- Job: tie the front and rear cross-beams of a robot's welded floor stand together, one on each side, and help carry the plate on which the robot stands.
- Datum: the robot's swing axis, x forward, y sideways, heights from the floor.
- Rear beam: front face at x = −325; its legs are at y = ±1,325.
- Front beam: rear face at x = 500; it ends at y = ±200, and nothing may stand out past that end.
- Both beams are 150 mm high, with their tops at 625. The robot's plate lies on them and on this part.
- Load: half of a 25,000 N m tilting moment, so 12,500 N m of bending, reversing as the robot works.
- Damp hall, floor hosed daily.
- 1,000 a year.

The plate needs one level bed, so the brace's top lies at 625, like the beams'. Square tube 150 × 150 × 6, as high as the beams, would bear a single push. With its rounded corners the section modulus is about 153,000 mm³, and 12,500 N m gives 82 MPa, about a third of S235's yield.

But this load reverses. The stress would swing through 163 MPa, and even a full-penetration weld round the tube's ends endures a swing of only about 50 MPa for two million loads, and about 37 MPa for good. So that tube would miss by a factor of three at least, and its welds would crack in service. Even a solid bar 150 square would swing through 44 MPa, and the front beam has no room for two wider braces. So I take tube 300 high, 150 wide and 12.5 thick. The section modulus is about 747,000 mm³, 12,500 N m gives 17 MPa, and the swing is 33 MPa. The end welds must be full-penetration.

This brace can't be welded to beams 150 high, as its lower half would meet nothing. I ask the beams' designer to make both from the same 300 × 150 × 12.5 tube, with their tops still at 625, the legs 150 shorter and the end covers to match.

It runs at 37° to the x axis. At the front its outer edge, once the weld fills the bevel, ends flush with the beam's end at y = 200. At the rear it meets the beam between y = 634 and 822, well out toward the leg, which shortens the length of beam that has to bend alone.

The span of 825 mm makes it 1,033 mm long on its centreline. Both ends are sawn at the same angle, so the mitres are parallel and one piece serves left and right. After sawing, the upright walls are bevelled from outside at both ends, at 35° to the beam's face and down to a land of 2 mm, so that the welds can go right through. At top and bottom the beams' rounded edges leave a groove for the weld; it needs no other forming. It is welded to both beams and painted with the finished stand.

The model, in OpenSCAD:

```openscad
// Stand brace, drawn along z about its own middle, with y upright, and not from the robot's swing axis.

$fn = 96;

BOX = 150;
BOX_WALL = 12.5;
BRACE_H = 300;  // keeps the swing of stress at the end welds to 33 MPa; the beams are to be as high
BEAM_X = -400;
NOSE_X = 575;
BRACE_ANGLE = 37;
BRACE_SPAN = NOSE_X - BEAM_X - BOX;
BRACE_L = BRACE_SPAN / cos(BRACE_ANGLE);
BEVEL = 35;  // of the upright walls' ends, for full-penetration welds
LAND = 2;
BEVEL_ROOT = (BOX / 2 - BOX_WALL) / cos(BRACE_ANGLE) + LAND;  // from the middle, along the mitre
CUT = 4 * BOX;  // size of the end cutters

module rounded_rectangle(width, height, r) {
    offset(r = r)
        square([width - 2 * r, height - 2 * r], center = true);
}

// A hollow section along z, about its middle.
module box_tube(length, width = BOX, height = BOX, wall = BOX_WALL) {
    linear_extrude(height = length, center = true)
        difference() {
            rounded_rectangle(width, height, 2 * wall);
            rounded_rectangle(width - 2 * wall, height - 2 * wall, wall);
        }
}

// A block that clears everything above the xy plane.
module cutter() {
    translate([-CUT / 2, -CUT / 2, 0])
        cube(CUT);
}

// The mitre of the upper end, with a bevel on each upright wall.
module end_cut() {
    translate([0, 0, BRACE_L / 2])
        rotate([0, BRACE_ANGLE, 0]) {
            cutter();
            for (side = [1, -1])
                translate([side * BEVEL_ROOT, 0, 0])
                    rotate([0, side * BEVEL, 0])
                        cutter();
        }
}

module brace() {
    difference() {
        box_tube(BRACE_L + 2 * BOX, height = BRACE_H);
        for (turn = [0, 180])
            rotate([0, turn, 0])
                end_cut();
    }
}

brace();
```
